Background: the tilting fork of a robot's wrist, which carries the tool-roll reducer. Datum: wrist centre; y is the tilt axis, x points to the tool; mm.

- Support bearing on y: 62 outside, y −44 to −56, must not be clamped endways.
- Removable far cheek, which brings the tilt torque of 127 N m: joint at y 68, x 90; four M6 and two 5 dowels on 46 PCD.
- Tool reducer: 84 flange at x 116, 60 pilot, twelve M4 on 74 PCD.
- Cross shaft at x 85: 30 × 9 bearings between y −28 and −52.
- Belt between 35 pulleys at x 0 and 85, y −60 to −72; roller screw M5 at x 44, z 10.4.
- Belt cover: joint at y −72, two M6 at x 44, z ±31.
- The wrist's 110 barrel turns inside, y −42 to 32, tapering from 107 at y −6 to 84 at y −42, with the tilt reducer, also 110, on its end to y 67. Its 69 neck, cut flat at y ±31, flares to 72.5 at 78 from the tilt axis and to 79 at 96, and must clear at ±130° plus 5°.
- Zeroing gauge: M8 × 1 cartridge at x 0, y −39.5, seated at z 55 and pointing along z, over a notch in the barrel.
- The mitre gears inside run in grease: two M10 × 1 plugs, to fill and to drain.
- Two M6 stop buffers. 1,500 yearly; keep it light.

The wrist's barrel sits between the two cheeks, so the fork has to open. I cast one cheek, the bar and the reducer's nose as one piece of A356 and leave the far end flat for the removable cheek. The housing then slides on sideways.

The cheek is 28 mm thick. Its outer side is hollowed 13 mm for the belt, with a 6 mm rim to carry the cover. The bar is 64 mm across and stands 90 mm out, so it clears the barrel by 90 − 32 − 55 = 3 mm.

Two scoops, cut for a tilt of 135°, let the neck in while the buffers give. Each is 76 mm in diameter, and 84 mm between 85 and 102 mm from the tilt axis, because the neck flares: with plain 70 mm scoops it would run 1.2 mm into the bar and 1 mm into the nose at 135°, and metal would meet metal at about 134°. The tightest gap is now on the bar, 83 mm from the tilt axis, where the neck's radius is 36.9 mm: 38 − 36.9 = 1.1 mm. The buffers sit in recesses, so they take little of the swing.

The support bearing's seat is 12.5 mm deep for a 12 mm bearing, which leaves it free endways. The shaft and reducer seats are bored after casting, because they set the mitre mesh. Sand cores form the shape at this volume without dies.

The part in CadQuery (millimetres):

```python
"""Tilt housing."""

from math import cos, radians, sin, tan
import cadquery as cq

O, X, Y, Z = cq.Vector(0, 0, 0), cq.Vector(1, 0, 0), cq.Vector(0, 1, 0), cq.Vector(0, 0, 1)
A5_RANGE = 130
PITCH = {3: 0.5, 4: 0.7, 5: 0.8, 6: 1, 8: 1.25, 10: 1.5, 12: 1.75, 20: 2.5}
BEARINGS = {"6200": (10, 30, 9), "6908": (40, 62, 12)}
CIRCLIPS = {30: (31.4, 1.2)}  # DIN 472: groove, thickness
DRILL_POINT = 140
LEAD_IN = 0.5
DRAFT = 2  # degrees, in cast pockets
SHIM = 0.5  # DIN 988; each is picked in steps of 0.05 to set its mesh
GAUGE_REACH = 12
BELT_CENTRES = 85
ROLLER_Z = 10.4
ROLLER_THROW = 1.5
BUFFER_D = 22
SCOOP = ((76, 0), (76, 85), (84, 85), (84, 102))  # diameter, distance from the tilt axis; it widens as the neck flares
TRUNNION_Y = -56
FLOAT = 0.5  # end play of the fork's support bearing
A5_STOP_ANGLE, A5_BUFFER_R, A5_BUFFER_H, A5_OVERRUN = 139, 23.5, 10, 5  # buffers on the bridge meet the neck just past the range
CHEEK_Y, BELT_FLOOR_Y, CHEEK_X, CHEEK_H, CHEEK_CORNER = (-72, -44), -59, (-44, 132), 96, 36
BRIDGE_X = 90
BRIDGE_D = 64
BRIDGE_END_Y = 68
NOSE_D, NOSE_X = 84, 116
A6_PILOT = 60
COVER_SCREWS = (44, 31)
CROSS_BEARINGS = (28, 43)
CROSS_SEAT = (CROSS_BEARINGS[0] - SHIM, CROSS_BEARINGS[1] + BEARINGS["6200"][2] + SHIM)  # shoulder and circlip


def square_to(at, way):
    """The plane through a point, square to a direction."""
    across = Y if abs(way.x) > 0.99 else X
    return cq.Plane(origin=at, xDir=across - way * across.dot(way), normal=way)


def polar(radius, angle, first=X, second=Y):
    return (first * cos(radians(angle)) + second * sin(radians(angle))) * radius


def evenly(count):
    return [(k + 0.5) * 360 / count for k in range(count)]


def on_circle(at, way, pcd, angles):
    plane = square_to(at, way)
    return [plane.toWorldCoords(polar(pcd / 2, angle)) for angle in angles]


def outline(*corners):
    """A polygon; a third number rounds that corner."""
    points = [corner[:2] for corner in corners]
    sketch = cq.Sketch().polygon([*points, points[0]])
    for corner in corners:
        if len(corner) > 2:
            nearest = cq.selectors.NearestToPointSelector((corner[0], corner[1], 0))
            sketch = sketch.vertices(nearest).fillet(corner[2]).reset()
    return sketch


def centred(width, height, corner):
    return cq.Sketch().rect(width, height).vertices().fillet(corner).reset()


def rod(d, at, way, length):
    return cq.Workplane(square_to(at, way)).circle(d / 2).extrude(length)


def turned(profile, at=O, way=Z):
    """Revolves corners (diameter, height, radius of the corner if it has one)."""
    across = square_to(at, way).xDir
    half = outline(*[(d / 2, *rest) for d, *rest in profile])
    plane = cq.Plane(origin=at, xDir=across, normal=across.cross(way))
    return cq.Workplane(plane).placeSketch(half).revolve(360, (0, 0, 0), (0, 1, 0))


def bore(at, way, d, depth, fit=False):
    mouth = [(d + 2 * LEAD_IN, 0), (d, -LEAD_IN)] if fit else [(d, 0)]
    return turned([(0, 0), *mouth, (d, -depth), (0, -depth)], at, way)


def drill(spots, way, d, depth, mouth):
    tip = (0, -depth - d / 2 / tan(radians(DRILL_POINT / 2)))
    return [turned([(0, 0), *mouth, (d, -depth), tip], at, way) for at in spots]


def threads(spots, way, size, depth, pitch=0, drilled=0):
    pitch = pitch or PITCH[size]
    d = round(size - pitch + 0.01, 1)
    return drill(spots, way, d, drilled or depth + 2 * pitch, [(size, 0), (size, -depth), (d, -depth)])


def tapped(spots, way, size, length, grip):
    """Threads for screws of a length, less what the clamped part takes."""
    return threads(spots, way, size, length - grip + 2 * PITCH[size])


def dowelled(spots, way, d, depth):
    return drill(spots, way, d, depth, [(d, 0)])


def circlip_groove(at, way, bore_d):
    d, thickness = CIRCLIPS[bore_d]
    return rod(d, at, way, thickness + 0.1)


def cheek_plan(wall=0):
    return centred(CHEEK_X[1] - CHEEK_X[0] - 2 * wall, CHEEK_H - 2 * wall, CHEEK_CORNER - wall)


ROLLER_AT = cq.Vector(BELT_CENTRES / 2, BELT_FLOOR_Y, ROLLER_Z)
BRIDGE_AT = cq.Vector(BRIDGE_X, BRIDGE_END_Y, 0)
BELT_COVER_SPOTS = [cq.Vector(COVER_SCREWS[0], CHEEK_Y[0], side * COVER_SCREWS[1]) for side in (-1, 1)]
BRIDGE_DOWELS = on_circle(BRIDGE_AT, Y, 46, (90, 270))
A5_BUFFERS = [(X * BRIDGE_X + way * A5_BUFFER_R, way) for way in (polar(1, side * A5_STOP_ANGLE, X, Z) for side in (1, -1))]
A5_GAUGE = cq.Vector(0, -39.5, 43 + GAUGE_REACH)
BRIDGE_PLUGS = [cq.Vector(BELT_CENTRES, -20, 30), cq.Vector(BRIDGE_X, 40, 31)]
CHEEK_MIDDLE = sum(CHEEK_X) / 2

# casting
fork = (
    cq.Workplane("XZ", origin=(CHEEK_MIDDLE, CHEEK_Y[1], 0))
    .placeSketch(cheek_plan())
    .extrude(CHEEK_Y[1] - CHEEK_Y[0])
    .faces(">Y")
    .edges()
    .fillet(4)
)
fork = (
    fork.union(rod(BRIDGE_D, BRIDGE_AT, -Y, BRIDGE_END_Y - CHEEK_Y[1] + 1))
    .edges(cq.selectors.NearestToPointSelector((BRIDGE_X, CHEEK_Y[1], 0)))
    .fillet(4)
)
fork = fork.union(turned([(0, 84), (NOSE_D - 26, 84), (NOSE_D, 96, 8), (NOSE_D, NOSE_X), (0, NOSE_X)], O, X))
fork = fork.cut(rod(NOSE_D + 2, X * NOSE_X, X, 10))
for side in (-1, 1):  # room for the neck while the buffers give
    way = polar(1, side * (180 - A5_RANGE - A5_OVERRUN), X, Z)
    fork = fork.cut(turned([(0, 0), *SCOOP, (0, SCOOP[-1][1])], O, way))
for at, way in A5_BUFFERS:
    fork = fork.cut(turned([(0, 0), (BUFFER_D + 3, 0, 1), (BUFFER_D + 7, A5_BUFFER_H), (0, A5_BUFFER_H)], at, way))

# ear of the gauge cartridge
y, z = A5_GAUGE.y, A5_GAUGE.z
ear = outline((y + 6.5, z + 1), (y - 14, z + 1, 4), (y - 19, z - 14), (y - 5.5, z - 14), (y - 5.5, z - 8), (y + 6.5, z - 8))
fork = fork.union(cq.Workplane("YZ", origin=(-10, 0, 0)).placeSketch(ear).extrude(20))

# belt room
belt_room = (
    cq.Workplane(square_to(cq.Vector(CHEEK_MIDDLE, CHEEK_Y[0], 0), Y))
    .placeSketch(cheek_plan(6))
    .extrude(BELT_FLOOR_Y - CHEEK_Y[0], taper=DRAFT)
)
fork = fork.cut(belt_room)
for at in BELT_COVER_SPOTS:
    boss_at = at + Z * (4.5 if at.z > 0 else -4.5)
    fork = fork.union(cq.Workplane(square_to(boss_at, Y)).placeSketch(centred(14, 20, 6)).extrude(14))

# machining
TILT_HOUSING = [
    # cross shaft seat, mitre gear way and circlip groove
    bore(cq.Vector(BELT_CENTRES, BELT_FLOOR_Y, 0), -Y, 30, -BELT_FLOOR_Y - CROSS_SEAT[0], True),
    bore(cq.Vector(BELT_CENTRES, -CROSS_SEAT[0], 0), -Y, 26.5, 22),
    circlip_groove(cq.Vector(BELT_CENTRES, -CROSS_SEAT[1], 0), -Y, 30),
    # roller screw and cover screws
    *tapped([ROLLER_AT + X * ROLLER_THROW], -Y, 5, 25, 16),
    *tapped(BELT_COVER_SPOTS, -Y, 6, 20, 10),
    # grease room
    bore(BRIDGE_AT, Y, 30, BRIDGE_END_Y - 5),
    # support bearing seat and pulley way
    bore(Y * CHEEK_Y[1], Y, 62, BEARINGS["6908"][2] + FLOAT, True),
    bore(Y * (TRUNNION_Y - FLOAT), Y, 56, 7),
    # bridge screws and dowels
    *tapped(on_circle(BRIDGE_AT, Y, 46, evenly(4)), Y, 6, 20, 6),
    *dowelled(BRIDGE_DOWELS, Y, 5, 8),
    # A6 pilot and gear room
    bore(X * NOSE_X, X, A6_PILOT, 14, True),
    bore(X * (NOSE_X - 14), X, 31, 14),
    # buffer studs
    *[stud for at, way in A5_BUFFERS for stud in threads([at], way, 6, 12)],
    # A6 case screws
    *tapped(on_circle(X * NOSE_X, X, 74, evenly(12)), X, 4, 30, 22),
    # gauge seat and gauge cartridge
    bore(A5_GAUGE + Z, Z, 16, 1),
    *threads([A5_GAUGE], Z, 8, 13, 1),
    # grease plugs
    *threads([at + Z * 4 for at in BRIDGE_PLUGS], Z, 10, 14, 1, drilled=20 + 4),
]

for cutter in TILT_HOUSING:
    fork = fork.cut(cutter)

result = fork
```
